- Holds the waist motor of a robot arm inside its base and sets the tension of its belt.
- Datum: the waist reducer's vertical axis, y toward the motor.
- Motor: hangs below, shaft up, nominally at (0, 70). Face 60 square, 50 pilot, four M5 screws on a 70 circle at 45°; 1.5 kg, 1.27 N·m.
- Four posts come down from the deck and end in M5 threads at (±46.7, 46.7) and (±63.8, 17.1).
- A 4 mm cable guide is clamped under this part at the two posts with y = 17.1.
- The belt runs above, on pulleys of 31.8 pitch radius, and needs 2 mm of adjustment each way.
- The reducer's pulley, 62.5 across, goes up past the fitted motor from below.
- Room: 85 radius round the axis, and a box 100 wide behind it.
- Dry, indoors; 400 a year.

Belt pull is small: 1.27 N·m / 0.0318 m = 40 N at rated torque, plus the belt's tension. What matters is that the motor stays square and can slide.

I cut the plate by laser from 5 mm mild steel, tap it in a jig, and zinc-plate it. The motor's four M5 screws thread into the plate itself, with 5 / 0.8 = 6.25 turns, so no nuts stand up under the belt. The 50.3 mm hole clears the motor's pilot.

The four post holes are slots, 5.5 mm wide and 4 mm longer than wide, all along y. Loosening four screws moves the motor 2 mm each way.

The front edge is a wide notch, 34 mm from the reducer's axis. At the nominal position the 62.5 mm pulley passes it with 2.7 mm to spare. Two arms beside the notch reach forward to the front posts and give the cable guide its seat.

The model, in CadQuery:

```python
"""J1 plate. ."""

import math
import cadquery as cq

CLEAR = {3: 3.4, 4: 4.5, 5: 5.5, 6: 6.6, 8: 9, 10: 11}
MOTOR_PILOT = 50
MOTOR_PCD = 70
MOTOR_SCREW = 5
MOTOR_SCREWS = 4
HOLLOW_PCD = 132  # the waist reducer
J1_CENTRES = 70
BELT_TAKE_UP = 2  # each way, in the motor plates' slots
J1_POST_ANGLES = (45, 135, 15, 165)  # between the reducer's screws
J1_PLATE = 5
J1_PLATE_Y = (7, 104)


def polar(radius, angle):
    return (radius * math.cos(math.radians(angle)), radius * math.sin(math.radians(angle)))


J1_POSTS_AT = [polar(HOLLOW_PCD / 2, angle) for angle in J1_POST_ANGLES]

front, back = J1_PLATE_Y

# right half of the outline: x, y, corner radius
half = [(20, 34, 10), (46, front, 6), (71, front, 7), (71, 27, 10), (34, 76, 10), (34, back, 4)]
outline = half + [(-x, y, radius) for x, y, radius in reversed(half)]

plate = cq.Workplane("XY").polyline([(x, y) for x, y, _ in outline]).close().extrude(J1_PLATE)
for x, y, radius in outline:
    plate = plate.edges(cq.selectors.NearestToPointSelector((x, y, J1_PLATE / 2))).fillet(radius)

# the motor's pilot and threads
plate = (
    plate.faces(">Z")
    .workplane(origin=(0, J1_CENTRES, J1_PLATE))
    .hole(MOTOR_PILOT + 0.3)
    .faces(">Z")
    .workplane(origin=(0, J1_CENTRES, J1_PLATE))
    .polarArray(MOTOR_PCD / 2, 45, 360, MOTOR_SCREWS)
    .hole(MOTOR_SCREW)
)

# belt slots
plate = (
    plate.faces(">Z")
    .workplane(origin=(0, 0, J1_PLATE))
    .pushPoints(J1_POSTS_AT)
    .slot2D(2 * BELT_TAKE_UP + CLEAR[5], CLEAR[5], 90)
    .cutThruAll()
)

result = plate
```
